An optical encoder at the back of a motor needs its light source held under the code disc, and the disc kept free of dust. Heights are from the encoder's seat, a 45 mm recess.

Two 5 mm posts, 13.5 mm tall, stand at (±18.5, 0). They carry a round circuit board at their top and must take all of its screws' clamp. The disc is 30 mm across, from 9.7 to 10.7 mm. Its hub is 12 mm in diameter, and 17 mm from 8.2 mm up.

The emitter has a 4.7 mm can, 5.3 mm high over all, with a 5.4 × 0.4 mm rim at its foot. Its axis is at (0, −12.5), and its top belongs at 8.8 mm. It is soldered to a 1 mm board beneath. Two 1 mm pins rise from that board at (±2, −17.7) to the upper one. The motor's winding, close by, reaches about 110 °C.

Dust ring, floor and lamp seat come as one moulding in PBT-GF30, which keeps its shape near a 110 °C winding.

The outside is 44.8 mm, so it drops into the recess with 0.1 mm all round. It is 13.3 mm tall, 0.2 mm less than the posts, so the screws clamp metal and never the plastic. Collars under the floor lengthen the grip on each post to 3.2 mm, with 0.03 mm round it for adhesive.

The floor's underside is at 3.5 mm. The emitter goes in from below until its rim lies flush there, which puts its top at 8.8 mm, 0.9 mm under the disc. A boss up to 7.5 mm guides the can with 0.03 mm play and stays below the hub's flange. The hub passes through a 14 mm hole, and the pins through 1.3 mm holes. The floor is 1.2 mm thick, and the ring's draft thins it from 1.2 mm there to 1.0 mm at its top.

The part in build123d (millimetres):

```python
"""Encoder carrier."""

import math
from build123d import *

TRACK_R = 12.5
POST_AT = 18.5
POST_D = 5
POST_H = 13.5
CARRIER_D, CARRIER_H, CARRIER_WALL, CARRIER_FLOOR, CARRIER_HOLE, CARRIER_PLAY = 44.8, POST_H - 0.2, 1.2, 3.5, 14, 0.03
LED_D = 4.7
LED_RIM_D = 5.4
LED_RIM_T = 0.4
LED_BOSS_D = 7.2
LED_BOSS_Z = 7.5
LINK_AT = (2, -17.7)
LINK_HOLE = 1.3
UP = (Align.CENTER, Align.CENTER, Align.MIN)


def tan(degrees):
    return math.tan(math.radians(degrees))


def rounded(points):
    """A face through corners (x, y) or (x, y, radius)."""
    with BuildSketch() as face:
        area = sum(a[0] * b[1] - a[1] * b[0] for a, b in zip(points, [*points[1:], points[0]]))
        Polygon(*[p[:2] for p in (points if area > 0 else points[::-1])], align=None)
        for x, y, radius in (p for p in points if len(p) == 3):
            fillet(face.vertices().sort_by_distance((x, y, 0))[0], radius)
    return face.sketch


def turned(points):
    """A solid of revolution about Z through corners (r, z) or (r, z, radius)."""
    section = Plane.XZ * rounded(points)
    with BuildPart() as solid:
        revolve(section, axis=Axis.Z)
    return solid.part


def link_places():
    return [(-LINK_AT[0], LINK_AT[1]), LINK_AT]


r, w, floor, top, lean = CARRIER_D / 2, CARRIER_WALL, CARRIER_FLOOR, CARRIER_FLOOR + CARRIER_WALL, tan(0.6)
post, can, rim = POST_D / 2 + CARRIER_PLAY, LED_D / 2 + CARRIER_PLAY, LED_RIM_D / 2 + 0.1
with BuildPart() as carrier:
    # dust ring and floor
    add(turned([(r - w + 0.1, 0), (r, 0), (r - lean * CARRIER_H, CARRIER_H), (r - w + lean * (CARRIER_H - top), CARRIER_H), (r - w, top, 0.3), (CARRIER_HOLE / 2, top), (CARRIER_HOLE / 2, floor), (r - w, floor, 0.3)]))
    with Locations((POST_AT, 0), (-POST_AT, 0)):  # collars round the posts
        add(turned([(0, floor - 2), (post + w - 0.1, floor - 2), (post + w, floor), (0, floor)]))
        add(turned([(0, 0), (post, 0), (post, CARRIER_H), (0, CARRIER_H)]), mode=Mode.SUBTRACT)
    with Locations((0, -TRACK_R)):  # seat of the emitter
        add(turned([(0, top), (LED_BOSS_D / 2, top), (LED_BOSS_D / 2 - 0.1, LED_BOSS_Z), (0, LED_BOSS_Z)]))
        add(turned([(0, floor), (rim, floor), (rim, floor + LED_RIM_T), (can + 0.05, floor + LED_RIM_T), (can, LED_BOSS_Z), (0, LED_BOSS_Z)]), mode=Mode.SUBTRACT)
    with Locations(*link_places()):
        Cylinder(LINK_HOLE / 2, CARRIER_H, align=UP, mode=Mode.SUBTRACT)

result = carrier.part
```
